Two cable chains meet at the left end of a gantry's beam, and this part holds them with two cable sockets. Measure x from the middle of the bridge (left is negative) and y forward from the beam's centreline. All fittings stand on one level.

- Beam: 20 mm thick, top flat, ends at x = -190, with a central slot for M4 nuts.
- Fixed chain end: M4 holes at x = -162.5 and -174, y = 0.
- Second chain's end: M4 holes at x = -210, y = -21.5 and -10; free below.
- Sockets, mouths forward at y = 36: one at x = -216 (M3 screw at -205.5, 2 mm peg at -216), one at x = -194 (screw at -185, peg at -194). Screws and pegs at y = 29; lugs 2 mm thick.
- Coil of motor leads: stands on edge past the beam's end, x = -252 to -212, y = 7 to 13, and reaches 7 mm above the beam's top. It must pass freely.

The chains weigh about 2 N each and move at 100 mm/s. Dry room, 400 a year.

All four fittings share one level, so a flat plate does the job with no bends. It is laser cut from 3 mm stainless 304, which needs no coating.

The loads are a few newtons, so the thickness is set by the sockets. Their M3 screws go into threads cut in the plate, and 3 mm gives six turns. That saves loose nuts under the sockets. Plain 2.2 mm holes take the pegs and stop the sockets turning.

On the beam the plate is a tongue 20 mm wide, as wide as the beam is thick. The fixed chain end's two screws pass through it into the slot, so the same screws hold chain and plate. The plate runs on past the beam's end to x = -225, and widens back to y = -27 for the second chain and forward to y = 38 for the sockets, with a notch between, through which the coil of motor leads passes. Corners are rounded to 2 mm.

The model, in CadQuery:

```python
"""Chain plate."""

import cadquery as cq

CLEARANCE = {3: 3.4, 4: 4.5, 5: 5.5}
PROFILE_W = 40
PROFILE_H = 20
UPRIGHT_T = 7
RIB_LOW = 4
UPRIGHT_DEPTH = UPRIGHT_T + RIB_LOW
BEAM_Z = 152
BEAM_TOP = BEAM_Z + PROFILE_W / 2
Y_POSE = 65
BRIDGE_Y = Y_POSE + UPRIGHT_DEPTH
END_HOLES = (11.5, 23)
END_PIN_H = 10.5
SHEET_CORNER = 2
ARM_T = 3
CHAIN_TOP_Z = BEAM_TOP + ARM_T + END_PIN_H
X_CHAIN_Y, Y_CHAIN_X = BRIDGE_Y + PROFILE_H / 2, -210
X_CHAIN_FIXED = (-151, X_CHAIN_Y, CHAIN_TOP_Z)
Y_CHAIN_MOVING = (Y_CHAIN_X, Y_POSE - 12, CHAIN_TOP_Z)
POLE_PITCH = 3
SOCKET_L = 14
SOCKET_WALL = 1.2
SOCKET_LUG = 3.3
PEG_HOLE_D = 2.2
X_SOCKETS = {4: (-216, 36), 3: (-194, 36)}  # poles: the mouth's place on the chain plate
CHAIN_PLATE_OUTLINE = [(-156, -10), (-156, 10), (-179, 10), (-179, 38), (-225, 38), (-225, 18), (-209, 18), (-209, -3), (-225, -3), (-225, -27), (-195, -27), (-195, -10)]
X_FIXED_HOLES = [(X_CHAIN_FIXED[0] - hole, 0) for hole in END_HOLES]
Y_MOVING_HOLES = [(Y_CHAIN_X, Y_CHAIN_MOVING[1] + hole - X_CHAIN_Y) for hole in END_HOLES]


def socket_width(poles):
    return poles * POLE_PITCH + 2 * SOCKET_WALL


def socket_screw(poles, mouth=(0, 0)):
    return (mouth[0] + socket_width(poles) / 2 + SOCKET_LUG, mouth[1] - SOCKET_L / 2)


def socket_peg(mouth=(0, 0)):
    return (mouth[0], mouth[1] - SOCKET_L / 2)


result = (
    cq.Workplane("XY")
    .polyline(CHAIN_PLATE_OUTLINE)
    .close()
    .extrude(ARM_T)
    .edges("|Z")
    .fillet(SHEET_CORNER)
    .faces(">Z")
    .workplane(origin=(0, 0, 0))
    .pushPoints(X_FIXED_HOLES + Y_MOVING_HOLES)
    .hole(CLEARANCE[4])
    .pushPoints([socket_screw(*socket) for socket in X_SOCKETS.items()])
    .hole(3)
    .pushPoints([socket_peg(mouth) for mouth in X_SOCKETS.values()])
    .hole(PEG_HOLE_D)
)
```
